A servo rotor carries four rows of six magnets, glued on a steel core. This part lies between two rows and puts the magnets in place while the glue sets.

- Core: 80 mm outside.
- Magnets: 39 mm wide with parallel sides, inner radius 40 mm, outer radius 51 mm, 22.3 mm long, one every 60 degrees.
- Each row must stand 2.5 degrees round from the row before it, to smooth the torque.
- The four rows and the three parts between them must fit into 93 mm.
- A fibre bandage is wound tightly over the magnets at 51 mm radius. Nothing may press into it from below.
- It must not carry magnetic flux or current.
- Up to 120 C at 3000 rpm; 18,000 a year.

The 2.5-degree turn should come from the part and not from a fixture, so one moulding locates the rows on both its faces. It is a ring 1 mm thick with ribs 3 mm high on each side, and the ribs of one face are turned 2.5 degrees against those of the other. Four rows and three rings take 4 x 22.3 + 3 = 92.2 mm, which leaves 0.8 mm for play and glue.

The ribs are 1.2 mm thick and stand in six vees, whose arms lie along the magnets' flanks with 0.1 mm of play for glue. The ring's bore is 80.2 mm, an easy slide on the core.

PBT with 30% glass insulates and stands the heat. The outside is 100.6 mm. At 101.6 mm the ring would stay 0.2 mm below the bandage where that lies on the magnets, but not between them: the tight fibres run straight across each gap of 15 degrees and dip to 51 x cos 7.5 = 50.56 mm from the axis, so an edge at 50.8 mm would press up to 0.24 mm into them. The ring's edge, at 50.3 mm, stays 0.26 mm below them there. Two flats, 98.6 mm apart, carry the gates over the middle of a magnet, where what is left of a gate stays clear of the fibres.

The part in CadQuery (millimetres):

```python
"""Magnet cage. Lies between two rows of magnets: its ribs space each row, and turn the one against the other."""

from math import radians, tan
import cadquery as cq

SLOTS = 36
POLES = 6
SLOT_PITCH = 360 / SLOTS
CORE_D = 80
MAGNET_D = 102
MAGNET_W = 39
MAGNET_ROWS = 4
MAGNET_PLAY, CAGE_T, CAGE_RIB_T, CAGE_RIB_H, CAGE_RIB_L = 0.1, 1, 1.2, 3, 8  # glue fills the play
CAGE_D = MAGNET_D - 1.4  # the bandage runs straight from magnet to magnet, and dips 0.44 toward the axis between them
CAGE_FLATS = CAGE_D - 2  # across two flats, which keep what is left of the gates clear of the bandage
STAGGER = SLOT_PITCH / MAGNET_ROWS


def cage_ribs():
    """Six vees, whose arms lie along the flanks of the magnets; x runs through the middle of a magnet."""
    beside = MAGNET_W / 2 + MAGNET_PLAY + CAGE_RIB_T / 2
    root = beside / tan(radians(180 / POLES))
    arms = (
        cq.Workplane("XY")
        .pushPoints([(root + CAGE_RIB_L / 2, beside), (root + CAGE_RIB_L / 2, -beside)])
        .slot2D(CAGE_RIB_L + CAGE_RIB_T, CAGE_RIB_T)
        .extrude(CAGE_RIB_H)
    )
    ribs = arms
    for i in range(1, POLES):
        ribs = ribs.union(arms.rotate((0, 0, 0), (0, 0, 1), i * 360 / POLES))
    return ribs


cage = (
    cq.Workplane("XY")
    .circle(CAGE_D / 2)
    .extrude(CAGE_T)
    .intersect(cq.Workplane("XY").rect(CAGE_FLATS, 2 * CAGE_D).extrude(CAGE_T))
    .union(cage_ribs().translate((0, 0, -CAGE_RIB_H)))
    .union(cage_ribs().rotate((0, 0, 0), (0, 0, 1), STAGGER).translate((0, 0, CAGE_T)))
    .cut(cq.Workplane("XY").circle(CORE_D / 2 + MAGNET_PLAY).extrude(2 * CAGE_RIB_H, both=True))
)

result = cage
```
